The centre of a two-axis prosthetic ankle: this part lets the foot pitch and roll about axes that cross at one point, the datum.

- Pitch: two 14.95 mm stubs, 7.5 mm long, point inward from faces 15 mm to the left and right.
- Roll: two equal stubs point inward from faces 20.5 mm ahead and 18.5 mm behind.
- All four run in flanged bushes, 15 mm bore, 17 mm outside, 9 mm long overall, with a flange 23 mm across and 1 mm thick.
- At push-off the joint carries 4 kN, shared by each pair.
- At 14° of roll, sloping faces on the foot must land flat on its underside. They lie 14.5 mm from the roll axis.
- Five a year. The wearer carries it, so keep it light.

Four bushes have to meet in a small space without running into each other. The pitch bushes start 5.9 mm from the centre and are 17 mm across, so they fill the space to 8.5 mm ahead and behind. The roll bushes therefore sit further out: the rear one begins at 9.4 mm, the front one at 11.4 mm. That is why the body is longer along the roll axis, from 20 mm ahead to 18 mm behind.

The shape is a ball of 20 mm radius with a 28 mm collar at each end, cut flat at 14.5 mm on four sides. Two flats face the pitch stubs, and the lower one is the roll stop.

I mill it from 7075-T6 and bore each axis right through, so both bushes of a pair are in line. Each sees about 2,000 / (15 × 7.4) = 18 MPa. Recesses 0.6 mm deep take the flanges, which stand 0.4 mm proud and leave 0.1 mm of play.

The model, in OpenSCAD:

```openscad
// Joint cross.

$fn = 192;

eps = 0.01;

BUSH = [15, 17, 9];
BUSH_RECESS_D = 23.6;
BUSH_RECESS = 0.6;
BUSH_CHAMFER = 1;
CROSS_FLAT = 14.5;
CROSS_R = 14;
CROSS_BALL_R = 20;
CROSS_ENDS = [20, 18];  // ahead of the pitch axis and behind it

// Revolves a profile of (diameter, height) about z.
module turned(profile) {
    rotate_extrude()
        polygon([for (p = profile) [p[0] / 2, p[1]]]);
}

// A ball with a collar at each end of the roll axis.
module cross_profile() {
    blend = acos(CROSS_R / CROSS_BALL_R);
    steps = 48;
    polygon([
        [0, -CROSS_ENDS[0]],
        [CROSS_R, -CROSS_ENDS[0]],
        for (i = [0:steps])
            let (a = blend * (2 * i / steps - 1))
            CROSS_BALL_R * [cos(a), sin(a)],
        [CROSS_R, CROSS_ENDS[1]],
        [0, CROSS_ENDS[1]]
    ]);
}

// Profile of the recess for a bush's flange, and of the chamfer that clears its bend.
function bush_seat(face, way) =
    let (floor_h = face - BUSH_RECESS)
    [
        [0, way * (face + eps)],
        [BUSH_RECESS_D, way * (face + eps)],
        [BUSH_RECESS_D, way * floor_h],
        [BUSH[1] + 2 * BUSH_CHAMFER, way * floor_h],
        [BUSH[1], way * (floor_h - BUSH_CHAMFER)]
    ];

function reversed(points) = [for (i = [len(points) - 1:-1:0]) points[i]];

module bush_bore(near, far) {
    turned(concat(bush_seat(near, 1), reversed(bush_seat(far, -1))));
}

difference() {
    intersection() {
        rotate([0, 90, 0])
            rotate_extrude()
                cross_profile();
        cube([3 * CROSS_BALL_R, 2 * CROSS_FLAT, 2 * CROSS_FLAT], center = true);
    }
    rotate([0, 90, 0])
        bush_bore(CROSS_ENDS[1], CROSS_ENDS[0]);
    rotate([90, 0, 0])
        bush_bore(CROSS_FLAT, CROSS_FLAT);
}
```
